Half of a small tilting camera's housing, this part joins its other half on the middle plane and a front panel 11.7 mm ahead of the tilt axis, 40 mm wide and 40.8 mm high over both halves. The camera inside is 17 mm wide, 32 mm high and reaches 8.3 mm behind the axis; on the axis, 14.5 mm from the middle plane, lies the face of an 18 mm motor with a 7 mm pilot and M2 threads 6.4 mm above and below, and a bracket's cheek stands 22 mm from that plane. The motor turns the housing with at most 0.02 N m, the tilting housing must stay within 29 mm of the axis behind, and 500,000 are needed a year for outdoor use.

The motor's face lies 5.5 mm inside the housing's flank, so the shell has a well for it. That keeps the camera narrow: the flank stands at 20 mm and clears the cheek by 2 mm. The well is 18.8 mm across at its floor and opens outward, which suits a mould that parts on the middle plane.

PC-ABS with a 1.2 mm wall is enough for the skin. The well's floor is 2 mm, since two M2 screws pass the drive through it: 0.02 N m over 12.8 mm is only 1.6 N each. A 7.2 mm hole centres the motor.

The back lies 15 mm behind the axis, with large rounded corners that keep the swept circle small. The front is left open for the panel, and the seams are glued.

The model, in build123d:

```python
"""Camera shell left."""

import math
from functools import cache
from build123d import *

X = Vector(1, 0, 0)
Z = Vector(0, 0, 1)
SIDES = (1, -1)  # the camera looks toward -y, so +x is its left
WALL = 1.2
DRAFT = 0.6
PLAY = 0.2
FAR = 400
SCREW_HOLE = 2.4
GIMBAL_Z = 53
PITCH_Y = -77
CAMERA_HALF, CAMERA_H, CAMERA_FRONT, CAMERA_BACK, CAMERA_EDGE, BEZEL_T = 20, 41, 14.5, 15, 8.5, 2.8
SERVO_D = 18
SERVO_H = 7.5
SERVO_PILOT = 7
SERVO_HOLES = 6.4
BRACKET_T = 2
YOKE_HALF = CAMERA_HALF + 2
PITCH_SEAT = YOKE_HALF - SERVO_H


def block(x0=-FAR, x1=FAR, y0=-FAR, y1=FAR, z0=-FAR, z1=FAR):
    return Solid.make_box(abs(x1 - x0), abs(y1 - y0), abs(z1 - z0), Plane((min(x0, x1), min(y0, y1), min(z0, z1))))


def peg(at, d, length, way=Z, draft=DRAFT):
    """A boss or core pin, d across at its root; a negative length runs against way."""
    plane, tip = Plane(at, z_dir=way * math.copysign(1, length)), d / 2 - abs(length) * math.tan(math.radians(draft))
    return Solid.make_cone(d / 2, tip, abs(length), plane) if draft else Solid.make_cylinder(d / 2, abs(length), plane)


SERVO_SCREWS = [(s * SERVO_HOLES, 0) for s in SIDES]


def servo_holes(place, pilot=True):
    """The holes in a bracket on which a gimbal motor's face lies at place."""
    sizes = [((x, y, 0), SCREW_HOLE) for x, y in SERVO_SCREWS] + [((0, 0, 0), SERVO_PILOT + PLAY)] * pilot
    return [place * peg(at, d, -BRACKET_T - 1, draft=0) for at, d in sizes]


PITCH_MOTOR = Plane((YOKE_HALF, PITCH_Y, GIMBAL_Z), Z, -X).location
ROTOR_FACE = Pos(0, 0, SERVO_H) * Rot(180, 0, 0)
CAMERA = Pos(0, PITCH_Y, GIMBAL_Z)
BEZEL_Y = BEZEL_T - CAMERA_FRONT


def camera_skin(inset=0.0):
    """The +x half of the camera's housing, running on past its front, with the well that the pitch motor sinks into."""
    with BuildPart() as part:
        with BuildSketch(Plane.YZ):
            with Locations((CAMERA_BACK - 25, 0)):
                RectangleRounded(50 - 2 * inset, CAMERA_H - 2 * inset, CAMERA_EDGE + 2 - inset)
        extrude(amount=CAMERA_HALF - inset, taper=1)
        fillet(part.edges().group_by(Axis.X)[-1], CAMERA_EDGE - inset)
        add(peg((PITCH_SEAT - inset * BRACKET_T / WALL, 0, 0), SERVO_D + 0.8 + 2 * inset, CAMERA_HALF, X, -1), mode=Mode.SUBTRACT)
    return part.part


def camera_shell():
    with BuildPart() as shell:
        add(camera_skin())
        add(camera_skin(WALL), mode=Mode.SUBTRACT)
        add(block(y1=BEZEL_Y), mode=Mode.SUBTRACT)
        add(peg((0, 0, 0), SERVO_PILOT + PLAY, CAMERA_HALF, X, 0), mode=Mode.SUBTRACT)
    return shell.part


@cache
def make_camera_shell_left():
    with BuildPart() as shell:
        add(camera_shell())
        add(servo_holes(CAMERA.inverse() * PITCH_MOTOR * ROTOR_FACE, False), mode=Mode.SUBTRACT)
    return shell.part


result = make_camera_shell_left()
```
